A chemical cabinet is ventilated through a round collar in its roof. A gauge with a switch watches the flow, and needs a restriction in the collar's foot that turns flow into a clear pressure.

- Collar: polypropylene, bore 102 mm. Its foot opens into the cabinet, and air enters from below.
- Gauge tapping: a 5 mm hole in the collar's wall, centred 11 mm above the foot. It must stay open.
- Reading: about 200 Pa below room pressure at 170 m³/h, on a scale of 0 to 250 Pa. Air slots elsewhere in the cabinet account for about 15 Pa of it.
- The switch trips at half the full-flow reading, and the setting should hold for years.
- Fumes of HF, HCl and other acids and bases, 15 to 40 °C.
- One per cabinet, 25 a year.

The bore is the size that matters. With a 75 mm hole the area is 4418 mm², and behind a sharp edge the jet narrows to about 0.61 of that. So 170 m³/h, or 0.0472 m³/s, speeds up to 17.5 m/s, and 0.6 x 17.5² gives 184 Pa. With the 15 Pa lost elsewhere, the gauge reads close to 200 Pa; this is to be checked on the first cabinet.

The edge is left square. A rounded one would let the jet fill more of the hole, and the reading would fall.

The ring is 6 mm thick. The tapping's lower edge lies 8.5 mm above the foot, so it stays 2.5 mm clear. The outside is 101.8 mm, an easy fit in the collar's bore.

It is routed from polypropylene sheet, which resists the fumes, so the edge should keep its shape. It is welded into the collar, also polypropylene, so that no air slips round it.

The part in CadQuery (millimetres):

```python
"""Exhaust orifice."""

import cadquery as cq

THIN = 6
MORTISE_PLAY = 0.2
COLLAR_BORE = 102
ORIFICE_D = 75

d = COLLAR_BORE - MORTISE_PLAY
inside = ORIFICE_D
length = THIN

result = cq.Workplane("XY").circle(d / 2).circle(inside / 2).extrude(length)
```
